Inside the palm of a tendon-driven hand, four sleeves fan out to the fingers beneath a circuit board. This piece keeps them in order and carries the board. Axes from the wrist's centre: x across, y toward the palm, z to the fingers.

- Sleeves: PTFE, 3 mm across, axes at y −4.5, crossing z 35 at x −15, −3, 8.5 and 20.5. There they fan outward from z by about 20°, 4°, 12° and 29°. They must slide lengthwise, and are laid in from the palm side before the board goes on.
- Support: two bosses with tops at y −8, at x −9 and 14.5, z 35.
- Board: underside at y −2, held by 2.2 mm screws that run through to those bosses.
- Load: each sleeve turns by less than 5° here, so a hard pull of 50 N presses it sideways with about 4 N.
- Quantity: 20,000 a year.

The sleeves must slide, so I choose acetal. A flat base 1.5 mm thick lies on the bosses, and teeth rise from it between the sleeves. All of it opens in a straight pull, against a flat cavity plate.

The teeth are 2.4 mm thick along z. Gaps of 3.2 mm along x are enough for the middle and ring fingers' sleeves, but not for the outer two, which cross more aslant. The teeth's round ends would have their centres 5.6 mm apart and are 2.33 mm thick at the sleeves' height, so the way between them would be 5.6 × cos 20° − 2.33 = 2.9 mm for the index finger and 5.6 × cos 29° − 2.33 = 2.6 mm for the little finger. That would pinch these 3 mm sleeves by 0.1 and 0.4 mm. So I make these two gaps 4 mm, with the teeth's ends 0.4 mm further back on each side; the index finger's sleeve then has 6.4 × cos 20° − 2.33 = 3.7 mm, and the little finger's has 6.4 × cos 29° − 2.33 = 3.3 mm.

The teeth stop 0.1 mm short of the board, so no sleeve can climb out and the board doesn't rest on them. It rests on two 5 mm posts that stand in the teeth at the screws and run the full height to y −2. Their holes are 2.4 mm.

The outermost teeth are plain round pins and the weakest. A push of 4 N, 2 mm above the base, gives 8 N mm on a modulus of 1.36 mm³, or 6 MPa, which is little for acetal.

CAD program (CadQuery, mm):

```python
"""Comb. The four fingers' sleeves pass between its teeth. It also carries the board."""

import cadquery as cq

DRAFT = 1
PLAY = 0.2
SCREWS = {2.2: (1.75, 4.4, 2.4, 4.2, 1.8), 2.9: (2.3, 5.6, 3.1, 5.5, 2.4)}  # thread-forming screws: pilot, boss, clearance hole, head across and high
SLEEVE_D = 3
BOARD_AT = (1.5, -2, 38)
COMB_Z = 35
COMB_Y = -8
COMB_T = 1.5
COMB_W = 7
COMB_TOOTH = 2.4
COMB_GAPS = {"index": -15, "middle": -3, "ring": 8.5, "little": 20.5}
COMB_SLANT_PLAY = 1  # along x, for the two outer sleeves, which cross aslant
BOARD_SCREWS = [(-9, 0), (14.5, 0)]  # on the comb's middle line


def level(y):
    """The plane at this y, with its origin at the comb's height; an extrusion from it runs toward the back."""
    return cq.Workplane(cq.Plane(origin=(0, y, COMB_Z), xDir=(1, 0, 0), normal=(0, 1, 0)))


def posts(places, d, y0, y1, taper=0.0):
    """Round posts, d across at y0."""
    return level(y0).pushPoints(places).circle(d / 2).extrude(y1 - y0, taper=taper)


gaps = sorted(COMB_GAPS.values())
clear = [(COMB_TOOTH + SLEEVE_D + play) / 2 for play in (COMB_SLANT_PLAY, PLAY, PLAY, COMB_SLANT_PLAY)]  # from each gap's middle to the centres of the teeth's round ends
ends = gaps[0] - 5, gaps[-1] + 5
teeth_y = COMB_Y + COMB_T
teeth_end = BOARD_AT[1] - 0.1

comb = (
    level(COMB_Y)
    .center(sum(ends) / 2, 0)
    .rect(ends[1] - ends[0], COMB_W)
    .extrude(COMB_T)
    .edges("|Y")
    .fillet(2)
)
comb = comb.union(posts([(gaps[0] - clear[0], 0), (gaps[-1] + clear[-1], 0)], COMB_TOOTH, teeth_y, teeth_end, DRAFT))
for left, right in zip([x + c for x, c in zip(gaps, clear)], [x - c for x, c in zip(gaps[1:], clear[1:])]):
    tooth = (
        level(teeth_y)
        .center((left + right) / 2, 0)
        .slot2D(right - left + COMB_TOOTH, COMB_TOOTH)
        .extrude(teeth_end - teeth_y, taper=DRAFT)
    )
    comb = comb.union(tooth)
comb = comb.union(posts(BOARD_SCREWS, SCREWS[2.2][1] + 0.6, teeth_y, BOARD_AT[1], DRAFT))
comb = comb.cut(posts(BOARD_SCREWS, SCREWS[2.2][2], COMB_Y, 0, -0.6))

result = comb
```
